This wall closes one end of a rail shuttle's frame and carries two wheels. Dimensions are x from the middle, z from the rail, on the outer face.

Wheel axles at x = ±371.5, z = 70 have a 32 mm spigot, 2.5 long, and four M8 screws on a 54 circle. Each wheel brings up to 7 kN, 50 mm outside the face. A drive shaft at z = 137 runs in a 47 x 12 bearing, at x = 228 on one end of the vehicle and -228 on the other, seen from outside. Its gearbox, behind one wall, has M8 threads on a 70 square.

The frame's side walls, 15.9 thick, meet the back at x = ±282.5, with M10 threads at z = 48, 78 and 178 and 8 mm dowels at 110 and 145. The deck lies at z = 194 and screws down from above. Rail lips reach z = 12. Forks lift the vehicle here. Cables must pass. We build 400 a year, and want one piece for both ends.

Other parts meet the wall too. Behind it, rail beds have M6 threads at x = ±302.2 and ±350.2, z = 27.4, and a floating guide-rod holder slides on two 10 mm dowels, 35 apart about x = -397, z = 114, with a set screw between them that is reached from outside. In front, posts have M8 threads at x = ±250, z = 43 and 61, and corner blocks at x = ±480.8, z = 30 and 68. A chain tensioner's M10 screw sits at x = 174 or -174, z = 77, on the drive shaft's side. M5 spacers carry wheel guards at x = ±270, ±450 and ±440, z = 63, 92 and 135, and cable clips at x = -345, -20, 120 and 345, z = 170. The deck's M5 screws are at x = ±335 and ±433, and the end covers' at z = 100 and 120 in the wall's ends. A 1.9 mm chain tray lies under the lower edge, on flush M4 screws at x = ±150 and ±430. The pallet lift's 8 mm shoulder screws pass through at x = ±416 and rise from z = 148 to 178. An 8 mm hexagon key must reach the ball screws at x = ±326.2, z = 139.

Everything that needs accurate position lies on one flat face, so a plate suits: 12.7 mm S355, laser cut, with its axle and bearing seats bored in one set-up.

Each wheel twists the plate between axle and side wall with 7 kN x (50 + 6.35) mm = 394 N m about the plate's middle. Over about 164 mm of net height that is 3 x 394,000 / (164 x 12.7²) = 45 MPa. The thickness also takes M5 threads in the top edge for the deck, and a bearing seat 10.7 deep with a 2 mm lip behind it.

Bearing seats are cut at both x = 228 and -228, so the same wall, turned round, serves the other end. The lower edge is straight at z = 18.2 and backs the chain tray, whose underside at z = 16.3 is 4.3 clear of the lips and, with its screws flush, a plain surface for forks. The cable opening is 64 x 36 with corners of R8, to take rubber edging. Two larger windows lie between the side walls.

The part in build123d (millimetres):

```python
"""End wall."""

import math
from functools import cache
from build123d import *

X, Y, Z = Vector(1, 0, 0), Vector(0, 1, 0), Vector(0, 0, 1)
SIDES = (1, -1)
CORNERS = ((1, -1), (-1, -1), (1, 1), (-1, 1))
PITCH = {3: 0.5, 4: 0.7, 5: 0.8, 6: 1, 8: 1.25, 10: 1.5, 12: 1.75}
TAP_DRILL = {3: 2.5, 4: 3.3, 5: 4.2, 6: 5, 8: 6.8, 10: 8.5, 12: 10.2}
CLEARANCE = {3: 3.4, 4: 4.5, 5: 5.5, 6: 6.6, 8: 9, 10: 11, 12: 13.5}
COUNTERBORE = {6: 11, 8: 14.5, 10: 17.5, 12: 20}
SINK = 2.24  # ISO 10642 head, in thread diameters
DOWEL_SLIP = 8.03
LONG_DOWEL_TIGHT = 9.98
HALF_WIDTH = 503
SKIN_T = 1.9
DECK_Z = 196
DECK_SCREWS_X = (335, 433)
PANEL_X = 452
LEDGE_Z = 136
HOUSING_SCREWS_Z = (100, 120)
BLOCK, BLOCK_Z, BLOCK_PITCH = (44.45, 75, 76.2), 49, 38
TRAY_SCREWS_X = (-430, -150, 150, 430)
GUARD_SCREWS = ((270, 63), (450, 92), (440, 135))
GUIDE_DROP = 51.8  # from the wheel axles down to the wall's lower edge
CHAIN_PITCH = 9.525
AISLE_TENSIONER = (174, 77)
AXLE_Z = 70
AISLE_X = 39 * CHAIN_PITCH
STUB_SPIGOT = (32, 3)
STUB_PCD = 54
FRAME_Z = 21
END_WALL_Z = AXLE_Z - GUIDE_DROP
FRAME_TOP = DECK_Z - SKIN_T
END_T = 12.7
INNER_T = 15.88
BED_T = 12.7
BAY_X = 274.6
INNER_X = BAY_X + INNER_T / 2
END_TIP_X = HALF_WIDTH - SKIN_T
WALL_SCREWS_Z = (48, 78, 178)
WALL_DOWELS_Z = (110, 145)
BED_SCREW_PITCH = 48
CABLE_WINDOW = (64, 36, 8)
CABLE_WINDOW_AT = (-130, 147)
CRANK_HOLE = 12
LOOM_CLIPS_X, LOOM_CLIP_Z = (-345, -20, 120, 345), 170
HOLDER_Z = 114
FLOAT_PITCH = 35
SHAFT_LIP_D = 42
SHAFT_SEAT = (46.99, 10.7)
AISLE_SHAFT = (228, 137)
GEARBOX_HOLES = 70
GEARBOX_SINK = 6
POST_X = 250
POST_ARM_Z = 52
ARM_PITCH = 18
PALLET_LIFT = 30
OVERRUN = 2  # spare length at each end of the pallet lift's slots
SCREW_X = 34.25 * CHAIN_PITCH
SCREW_Z = 139
ROD_X = 397
STOP_X = 416
STOP_Z = 148
STOP_SLOT = 10


def facing(at, way, across=None):
    """A place whose z points that way."""
    return Plane(origin=at, z_dir=way, x_dir=across or (Y if abs(way.X) > 0.5 else X)).location


def circle_of(pcd, count, start=45):
    angles = [math.radians(start + 360 * k / count) for k in range(count)]
    return [(pcd / 2 * math.cos(a), pcd / 2 * math.sin(a)) for a in angles]


def square_of(wide, high):
    return [(sx * wide / 2, sy * high / 2) for sx, sy in CORNERS]


UP = (Align.CENTER, Align.CENTER, Align.MIN)


def drill(spots, way, d, depth):
    with Locations(*[facing(at, way) for at in spots]):
        Cylinder(d / 2, depth, align=UP, mode=Mode.SUBTRACT)


def tap(spots, way, m, depth):
    """Blind threads, drilled two pitches deeper."""
    drill(spots, way, TAP_DRILL[m], depth + 2 * PITCH[m])
    drill(spots, way, m, depth)


def countersink(spots, way, m):
    with Locations(*[facing(at, way) for at in spots]):
        Cone(SINK * m / 2, m / 2, (SINK - 1) * m / 2, align=UP, mode=Mode.SUBTRACT)


def counterbore(spots, way, m, depth, through):
    drill(spots, way, CLEARANCE[m], through)
    drill(spots, way, COUNTERBORE[m], depth)


def lead_in(spots, way, d, size=0.5):
    with Locations(*[facing(at, way) for at in spots]):
        Cone(d / 2 + size, d / 2, size, align=UP, mode=Mode.SUBTRACT)


def window(x0, x1, y0, y1, r):
    with Locations(((x0 + x1) / 2, (y0 + y1) / 2)):
        RectangleRounded(abs(x1 - x0), abs(y1 - y0), r, mode=Mode.SUBTRACT)


def outline(points):
    """A sketch through corners (x, y) or (x, y, radius)."""
    with BuildSketch() as sketch:
        corners = [p[:2] for p in points]
        area = sum(a[0] * b[1] - a[1] * b[0] for a, b in zip(corners, corners[1:] + corners[:1]))
        Polygon(*(corners if area > 0 else corners[::-1]), align=None)
        for x, y, r in (p for p in points if len(p) == 3):
            fillet(sketch.vertices().sort_by_distance((x, y, 0))[0], r)
    return sketch.sketch


def both_ways(half):
    """Corners on the right, followed by their mirror images."""
    return [*half, *[(-p[0], *p[1:]) for p in reversed(half)]]


BED_SCREWS = [(SCREW_X + s * BED_SCREW_PITCH / 2, FRAME_Z + BED_T / 2) for s in SIDES]
FLOAT_DOWELS = [(s * FLOAT_PITCH / 2 - ROD_X, 0, HOLDER_Z) for s in SIDES]


@cache
def make_end_wall():
    """Carries two aisle wheels, and is dowelled and bolted to the weldment. Forks lift the shuttle under these walls. The outer face is y = 0."""
    ledge = LEDGE_Z - SKIN_T
    both_sides = lambda spots: [Vector(sx * x, 0, z) for sx in SIDES for x, z in spots]
    with BuildPart() as wall:
        with BuildSketch(Plane.XZ):
            add(outline(both_ways([(END_TIP_X, END_WALL_Z), (END_TIP_X, ledge, 4), (PANEL_X, ledge, 6), (PANEL_X, FRAME_TOP)])))
            window(-130, 130, 48, 108, 20)
            window(-70, 140, 126, 156, 14)
            with Locations(CABLE_WINDOW_AT):
                RectangleRounded(*CABLE_WINDOW, mode=Mode.SUBTRACT)
        extrude(amount=-END_T)
        stubs = both_sides([(AISLE_X, AXLE_Z)])
        drill(stubs, Y, *STUB_SPIGOT)
        lead_in(stubs, Y, STUB_SPIGOT[0])
        drill([at + (x, 0, z) for at in stubs for x, z in circle_of(STUB_PCD, 4)], Y, 8, END_T)
        seats = both_sides([AISLE_SHAFT])
        drill(seats, Y, *SHAFT_SEAT)
        lead_in(seats, Y, SHAFT_SEAT[0])
        drill(seats, Y, SHAFT_LIP_D, END_T)
        counterbore([seats[0] + (x, 0, z) for x, z in square_of(GEARBOX_HOLES, GEARBOX_HOLES)], Y, 8, GEARBOX_SINK, END_T)
        drill(both_sides([(POST_X, POST_ARM_Z + s * ARM_PITCH / 2) for s in SIDES]), Y, CLEARANCE[8], END_T)
        blocks = [(sx * (HALF_WIDTH - BLOCK[0] / 2), END_T, BLOCK_Z + s * BLOCK_PITCH / 2) for sx, s in CORNERS]
        drill(blocks, -Y, CLEARANCE[8], END_T)
        countersink(blocks, -Y, 8)
        drill(both_sides([(INNER_X, z) for z in WALL_SCREWS_Z]), Y, CLEARANCE[10], END_T)
        drill(both_sides([(INNER_X, z) for z in WALL_DOWELS_Z]), Y, DOWEL_SLIP, END_T)
        drill(both_sides(BED_SCREWS), Y, CLEARANCE[6], END_T)
        countersink(both_sides(BED_SCREWS), Y, 6)
        drill(both_sides([AISLE_TENSIONER]), Y, 10, END_T)
        drill(both_sides([(SCREW_X, SCREW_Z)]), Y, CRANK_HOLE, END_T)
        drill(FLOAT_DOWELS, Y, LONG_DOWEL_TIGHT, END_T)
        drill([(-ROD_X, 0, HOLDER_Z)], Y, CLEARANCE[8], END_T)  # for the floating holder's set screw
        tap([*both_sides(GUARD_SCREWS), *[(x, 0, LOOM_CLIP_Z) for x in LOOM_CLIPS_X]], Y, 5, 8.5)
        tray = [(x, END_T / 2, END_WALL_Z) for x in TRAY_SCREWS_X]
        tap(tray, Z, 4, 10)
        lead_in(tray, Z, 4, 0.7)
        with BuildSketch(Plane.XZ):
            with Locations(*[(sx * STOP_X, STOP_Z + PALLET_LIFT / 2) for sx in SIDES]):
                SlotCenterToCenter(PALLET_LIFT + 2 * OVERRUN, STOP_SLOT, rotation=90)
        extrude(amount=-END_T, mode=Mode.SUBTRACT)
        tap([(sx * x, END_T / 2, FRAME_TOP) for sx in SIDES for x in DECK_SCREWS_X], -Z, 5, 10)
        for sx in SIDES:
            tap([(sx * END_TIP_X, END_T / 2, z) for z in HOUSING_SCREWS_Z], -sx * X, 5, 10)
    return wall.part


result = make_end_wall()
```
